- Shows the type of an air cylinder for as long as it is in use.
- Goes on a flat strip of the anodised aluminium body. Measured from the body's front face, the strip runs from 0.4 to 42.6 mm; it is 8.1 mm wide, between a switch slot and a bevelled corner.
- Must not hang over the slot or the bevel.
- Sees sanding dust, oily hands and 5 to 50 °C; no load.
- 3,000 pieces a year.

Polyester film stands up to oil and wiping better than paper, and self-adhesive film needs no holes in a pressure body. It is 0.1 mm thick and cut on a steel-rule die.

The label is 6 mm wide, which leaves 1.05 mm of the strip on either side and still takes two lines of 2 mm type. The die cuts to about 0.2 mm and a hand places a label to about 0.5 mm, together 0.7 mm. A width of 8 mm would give larger type but leave only 0.05 mm on either side, so however much care is taken, many would hang over the slot or the bevel. A length of 27 mm fits easily along the body. The corners are rounded to 1 mm, because sharp ones lift first when the body is wiped.

The model, in build123d:

```python
"""Label. Self-adhesive type label, blank."""

from build123d import *

LABEL_LENGTH, LABEL_WIDTH, LABEL_THICKNESS, LABEL_RADIUS = 27, 6, 0.1, 1  # the width leaves 1.05 of the strip on either side

with BuildPart() as label:
    with BuildSketch():
        RectangleRounded(LABEL_LENGTH, LABEL_WIDTH, LABEL_RADIUS)
    extrude(amount=LABEL_THICKNESS)

result = label.part
```
